Design the core of a small robot's drive wheel. A soft tyre, 70 mm across and 19.3 mm wide, is moulded round it. It sits on a steel axle with a knurled end, 5 mm in diameter and 12 mm long, whose teeth stand another 0.12 mm proud. Behind the knurl a 6 mm shoulder, chamfered to 5.4 mm at its face, comes flush with the tyre's side. The wheel carries up to 15 N and passes 0.4 N m at its peak, in both directions. It runs in a slot 21.5 mm wide between a gear case and a wall, among dust, hair and water drops. Two wheels per robot make 120,000 a year.

Torque has to pass twice, from steel to plastic and from plastic to tyre. At the axle, 0.4 N m is 160 N on the 5 mm knurl, so the knurl sinks into a 10 mm boss with at least 2 mm of plastic round it. Under the knurl's teeth the bore is tight by 0.03 mm over a straight 2.8 mm, and it widens to its mouth, which guides the axle in. That mouth is 5.57 mm across, wider than the shoulder's 5.4 mm face, so the shoulder alone wouldn't stop the wheel flush: its chamfer would wedge 0.14 mm deep in the boss. A narrower mouth wouldn't cure that, as the face stands only 0.2 mm out from the 5 mm knurl, too thin a ring to stop a press on ABS. So I have the wheel pressed on against a depth stop, which ends the stroke flush, with 12 mm of axle in the hub, where the knurl holds it.

At the rim, six keys 2.4 mm wide stand 0.8 mm proud. The tyre flows round them and can't turn on the rim even if its bond lets go. Sideways, toward the disc, the keys don't hold it, since they and the rim taper that way. There it relies on the bond, so the tyre must be of a TPE grade made to bond to ABS.

I mould the hub in ABS. It is a cup with a 1.8 mm disc and rim and six spokes 1.4 mm thick, so no section is heavy except the boss. The disc closes one side and leaves the bore blind. The rim is 60.6 mm across, which gives the tyre 4.7 mm of depth for its tread.

The model, in CadQuery:

```python
"""Wheel hub."""

import cadquery as cq

DRAFT = 0.6
GRIP = 0.03
BAND = 2.8
AXLE_TAIL = (5, 12)
WHEEL_WIDE = 19.3
RIM_D = 60.6


def downward(z):
    """A workplane at height z that extrudes down."""
    return cq.Workplane(cq.Plane(origin=(0, 0, z), xDir=(1, 0, 0), normal=(0, 0, -1)))


def spokes(plane, r0, r1, start, thick, high, draft=DRAFT):
    """Six radial bars from r0 to r1, narrowing along the extrusion."""
    return (
        plane.polarArray((r0 + r1) / 2, start, 360, 6)
        .rect(r1 - r0, thick)
        .extrude(high, taper=draft)
    )


def wheel_rim():
    """The outside of the hub, with six keys for the tyre"""
    rim = downward(WHEEL_WIDE).circle(RIM_D / 2).extrude(WHEEL_WIDE, taper=DRAFT)
    keys = spokes(downward(WHEEL_WIDE), RIM_D / 2 - 1, RIM_D / 2 + 0.8, 30, 2.4, WHEEL_WIDE - 3)
    return rim.union(keys)


r, tip = (AXLE_TAIL[0] - GRIP) / 2, WHEEL_WIDE - AXLE_TAIL[1]

hollow = (
    downward(WHEEL_WIDE + 0.01)
    .circle((RIM_D - 3.6) / 2)
    .extrude(WHEEL_WIDE + 0.01 - 1.8, taper=DRAFT)
)
boss = cq.Workplane("XY", origin=(0, 0, 1)).circle(5).extrude(WHEEL_WIDE - 1, taper=DRAFT)
web = spokes(
    cq.Workplane("XY", origin=(0, 0, 1)), 4.4, RIM_D / 2 - 1.4, 0, 1.4, WHEEL_WIDE - 5 - 1, 0.8
)

body = wheel_rim().cut(hollow).union(boss).union(web)

for ring in (6, 24):
    groove = cq.Workplane("XY", origin=(0, 0, -1)).circle(ring + 1.2).circle(ring).extrude(1.5)
    body = body.cut(groove)

# bore for the axle's knurl, pressed in to a depth stop, as the shoulder would wedge in the mouth
bore = (
    cq.Workplane("XZ")
    .polyline([
        (0, 1.8),
        (r - 0.2, 1.8),
        (r - 0.1, tip - 0.6),
        (r, tip + 1),
        (r, tip + 1 + BAND),
        (r + 0.07, WHEEL_WIDE - 1),
        (r + 0.3, WHEEL_WIDE + 0.01),
        (0, WHEEL_WIDE + 0.01),
    ])
    .close()
    .revolve(360, (0, 0, 0), (0, 1, 0))
)

result = body.cut(bore)
```
